Four of these uprights carry the upper half of a mobile robot, with its load, above the floor plate of its chassis. Each is welded to the floor plate at the bottom and to a 70 × 70 mm cap plate at the top, with 228 mm between the two faces. The cap has four M8 threads on a 50 mm square about the upright's axis, and their screws may come through, so the space below them stays free. The share of one upright is 1.8 kN downward. It can act as far out as 145 mm lengthwise and 95 mm across from the axis. The whole chassis is powder coated and oven cured after welding. Yearly need: 600.

An off-centre load bends the upright both ways, so a closed square section suits it. I take 40 × 40 × 4 mm tube in S235, sawn to 228 mm. With its rounded corners the section modulus is about 5,900 mm³, and if the upright took the whole moment alone the corner would see at most 1,800 × (145 + 95) / 5,900 + 3 = 76 MPa.

At 40 mm across, the tube stays about 5 mm clear of the M8 holes at its corners.

Welding a plate on each end would seal the air inside, which then expands in the welding heat and the coating oven. A 5 mm hole through one wall at mid-length vents it. Nothing else needs machining, since the screw threads are in the cap.

The part in build123d (millimetres):

```python
"""Post."""

import math
from typing import NamedTuple
from build123d import *

FLOOR_Z, FLOOR_T = 25, 8
WAIST_TOP = 273
CABINET_Z = 300
DECK_Z = 622
FLOOR_TOP = FLOOR_Z + FLOOR_T
POST_CAP_T = 12
TUBE, TUBE_WALL, LEG_X, LEG_Y, RAILS_X = 40, 4, 340, 280, (-321, 152, 321)
SLEEVE_D = {8: 16, 12: 20}  # by thread
TRAY_T = 4
DECK_SCREWS = [(RAILS_X[0], -125), (RAILS_X[0], 125), (RAILS_X[1], -217), (RAILS_X[1], 217)]
ADAPTER_ON_RAILS = [(x, y) for x in RAILS_X[1:] for y in (-25, 25)]
TRAY_TOP = CABINET_Z + TRAY_T
PITCH = {2: 0.4, 2.5: 0.45, 3: 0.5, 4: 0.7, 5: 0.8, 6: 1, 8: 1.25, 10: 1.5, 12: 1.75}


class Bore(NamedTuple):
    """A drilled hole. depth is that of the full diameter; thread is the tapped length, sink the countersink's diameter."""
    at: tuple
    along: tuple
    d: float
    depth: float
    thread: float = 0
    sink: float = 0
    reamed: bool = False


def tap_drill(m):
    return {2.5: 2.05, 8: 6.8, 12: 10.2}.get(m, round(m - PITCH[m], 2))


def broken(points):
    """A polygon's corners; one given as (r, z, c) is chamfered by c."""
    out = []
    for before, point, after in zip(points[-1:] + points[:-1], points, points[1:] + points[:1]):
        if len(point) == 2:
            out.append(point)
            continue
        for other in (before, after):
            share = point[2] / math.dist(point[:2], other[:2])
            out.append(tuple(p + (o - p) * share for p, o in zip(point[:2], other)))
    return out


def half_section(points):
    """The sketch of a round piece, from its (r, z) corners."""
    return Face(Wire.make_polygon([(r, 0, z) for r, z in broken(list(points))]))


def drill(bores):
    """Cuts the holes from the part that is being built."""
    tools = []
    for b in bores:
        r = (tap_drill(b.d) if b.thread else b.d) / 2
        mouth = [(b.sink / 2, -1), (b.sink / 2, 0), (b.d / 2, (b.sink - b.d) / 2)] if b.sink else [(b.d / 2, -0.5)]
        thread = [(b.d / 2, b.thread), (r, b.thread)] if b.thread else []
        tool = Solid.revolve(half_section([(0, mouth[0][1]), *mouth, *thread, (r, b.depth), (0, b.depth + 0.6 * r)]), 360, Axis.Z)
        tools.append(tool.moved(Plane(b.at, z_dir=b.along).location))
    add(tools, mode=Mode.SUBTRACT)


CROSS_RAILS = dict(zip(("Front rail", "Middle rail", "Rear rail"), RAILS_X))
FRAME_TUBES = {  # length, and the holes along x as (z from its middle, the thread of its sleeve or 0 for a vent)
    "Post": (WAIST_TOP - POST_CAP_T - FLOOR_TOP, [(0, 0)]),
    "Leg": (DECK_Z - TUBE - TRAY_TOP, [(0, 0)]),
    "Long rail": (2 * LEG_X + TUBE, [(-LEG_X, 12), (LEG_X, 12)]),
    **{name: (2 * LEG_Y - TUBE, [(y, 8) for x, y in DECK_SCREWS + ADAPTER_ON_RAILS if x == at]) for name, at in CROSS_RAILS.items()},
}


def frame_tube_bores(name):
    return [Bore((TUBE / 2, 0, z), (-1, 0, 0), *((SLEEVE_D[m], TUBE + 1) if m else (5, TUBE_WALL + 1))) for z, m in FRAME_TUBES[name][1]]


name = "Post"

with BuildPart() as tube:
    with BuildSketch():
        RectangleRounded(TUBE, TUBE, TUBE_WALL + 1)
        RectangleRounded(TUBE - 2 * TUBE_WALL, TUBE - 2 * TUBE_WALL, 1, mode=Mode.SUBTRACT)
    extrude(amount=FRAME_TUBES[name][0] / 2, both=True)
    drill(frame_tube_bores(name))

result = tube.part
```
